The front cover of a farm rover's hull is a welded aluminium frame under a 3 mm plate. We need its two inner fore-and-aft members, one left and one right, 100 a year in all.

Measure from the centre of the rear end, x forward.
- At x = 0 it butts against the front face of a cross member, a 25 mm square tube.
- At x = 166.8 its centre line meets that of another 25 mm tube, which turns 45 degrees towards the rover's middle.
- At x = 159.5 a third 25 mm tube butts squarely against its outer side.
- The plate lies on top. Below is a foam seal on a 25 mm wide hull member.
- At x = 150 an upright sleeve, 10 mm outside, passes right through. It takes the clamp of an M5 screw.
- At x = 30 leads cross from the hull to the outside at mid-height: one of 4 mm on the left, a 4 and a 6 mm one on the right. A rubber insert for a 16 mm hole seals them.

Apart from the screw the loads are small. Rain reaches the outer side.

This member ties three 25 mm tubes together and presses evenly on a 25 mm seal, so I saw it from the same square tube, in 6063-T6 with 2 mm walls. The loads are small and the alloy welds to its neighbours.

The rear end is cut square. The front is mitred at 22.5 degrees, half of the turn, so both tubes show the same section at the joint and the weld runs all round. The middle line is 166.8 mm long.

A 10.2 mm hole goes through top and bottom for the sleeve. The screw then squeezes the sleeve, where it would otherwise crush the tube's thin walls. The cable way is 16 mm through both sides, 30 mm from the square end. It leaves 4.5 mm of wall above and below, and gives the insert two walls to grip.

Every hole passes right through at the middle of its face, so the same piece, turned over, serves left and right.

The part in CadQuery (millimetres):

```python
"""Brow spar, drawn as the right-hand one: x points forward, z up. The origin is at the middle of its length, 83.4 mm ahead of the rear end."""

import math
import cadquery as cq

TUBE, TUBE_WALL = 25, 2
HULL_X = 612  # where the flank turns into the nose
MITRE = 22.5
SEAL_GAP = 2
DECK_FRONT = -415
SILL_SCREWS_X = (-590, -390, -340, -170, 0, 170, 340, 390, 590)
SPAR_SLEEVE = (10, 6, TUBE + SEAL_GAP)
BROW_NOTCH = (-470, 44, 14)  # cable way under each leg: middle, length, depth

CUT_BACK = TUBE / 2 * math.tan(math.radians(MITRE))
SPAR_L = HULL_X + DECK_FRONT - TUBE - CUT_BACK  # length on the middle line
SPAR_MID = DECK_FRONT - TUBE - SPAR_L / 2
SPAR_HOLE = 16
SPAR_SCREW = [(SPAR_MID - SILL_SCREWS_X[0], 0)]


def make_brow_spar():
    spar = (
        cq.Workplane("XY")
        .polyline([
            (-SPAR_L / 2, -TUBE / 2),
            (SPAR_L / 2 + CUT_BACK, -TUBE / 2),
            (SPAR_L / 2 - CUT_BACK, TUBE / 2),
            (-SPAR_L / 2, TUBE / 2),
        ])
        .close()
        .extrude(TUBE / 2, both=True)
    )
    bore = cq.Workplane("XY").box(2 * SPAR_L, TUBE - 2 * TUBE_WALL, TUBE - 2 * TUBE_WALL)
    # cable way
    cable_way = (
        cq.Workplane("XZ")
        .center(SPAR_MID - BROW_NOTCH[0], 0)
        .circle(SPAR_HOLE / 2)
        .extrude(TUBE, both=True)
    )
    screws = (
        cq.Workplane("XY")
        .pushPoints(SPAR_SCREW)
        .circle((SPAR_SLEEVE[0] + 0.2) / 2)
        .extrude(TUBE, both=True)
    )
    return spar.cut(bore).cut(cable_way).cut(screws)


result = make_brow_spar()
```
